Liquid falls on this spinning part and leaves its edge as fine drops over the crop, at up to 10 L/min. It sits on a motor shaft below a shoulder, which is the datum. The shaft is 5 mm with a flat 2 mm from its axis, and an M5 thread for a nut begins 8 mm down. Eight fixed spouts end 2 mm below the shoulder, on a 17.5 mm radius, and reach out to 20.2 mm. A fixed cover, 98 mm across, shields it from above; its edge comes down to 0.5 mm below the shoulder. At full flow the motor, rated at 0.3 N m, turns at 7,700 rpm, and drops should be near 0.13 mm. With little flow it turns at 20,000 rpm. Pesticide wets it all day, and 2,000 are needed a year.

Drop size follows rim speed, so I use most of the cover's width: 90 mm across. At 7,700 rpm the rim then runs at 36 m/s. Bringing 0.167 kg/s to that speed takes about 220 W, within the motor's 0.3 N m.

The plate is 2 mm thick, and its top lies 4 mm under the spouts. The liquid lands inside the vanes and spreads to a film before it meets them. Twenty-four radial vanes, 3 mm high, start at 26 mm, clear of the spouts, and carry the film up to speed without slipping. They are evenly spaced, for balance.

PA6-GF30 is light and stiff. At 20,000 rpm the stress at the bore is only about 12 MPa.

The 8 mm hub fills the space from shoulder to nut, and its moulded flat takes the torque. Vanes and bore are drafted to draw straight. The disc is parted and gated at its underside, away from the liquid's path.

The model, in CadQuery:

```python
"""Spray disc."""

import cadquery as cq

DISC_D, DISC_Z, DISC_HUB_TOP, DISC_VANES, DISC_SHAFT, DISC_FLAT = 90, -296, -288, 24, 5, 2


def flatted(d, flat, z0, z1, draft=0):
    """A round with one flat; with draft it widens upward."""
    plane = cq.Workplane("XY", origin=(0, 0, z0))
    beyond_flat = plane.center((flat + 2 * d) / 2, 0).rect(2 * d - flat, 2 * d).extrude(z1 - z0, taper=draft)
    return plane.circle(d / 2).extrude(z1 - z0, taper=-draft).cut(beyond_flat)


def make_spray_disc():
    """Radial vanes break the film into drops; a flat in the hub takes the torque. The shaft's shoulder is at z = -288, and z points up."""
    top = DISC_Z + 2
    disc = (
        cq.Workplane("XZ")
        .polyline([(0, DISC_Z), (DISC_D / 2, DISC_Z), (DISC_D / 2, top), (7, top), (5.4, top + 2), (5.1, DISC_HUB_TOP), (0, DISC_HUB_TOP)])
        .close()
        .revolve(360, (0, 0, 0), (0, 1, 0))
    )
    x0, x1 = 26, DISC_D / 2 - 1
    vanes = (
        cq.Workplane("XY", origin=(0, 0, top))
        .polarArray((x0 + x1) / 2, 0, 360, DISC_VANES)
        .rect(x1 - x0, 1.4)
        .extrude(3, taper=2)
    )
    bore = flatted(DISC_SHAFT + 0.04, DISC_FLAT + 0.02, DISC_Z, DISC_HUB_TOP, 0.6)
    return disc.union(vanes).cut(bore)


result = make_spray_disc()
```
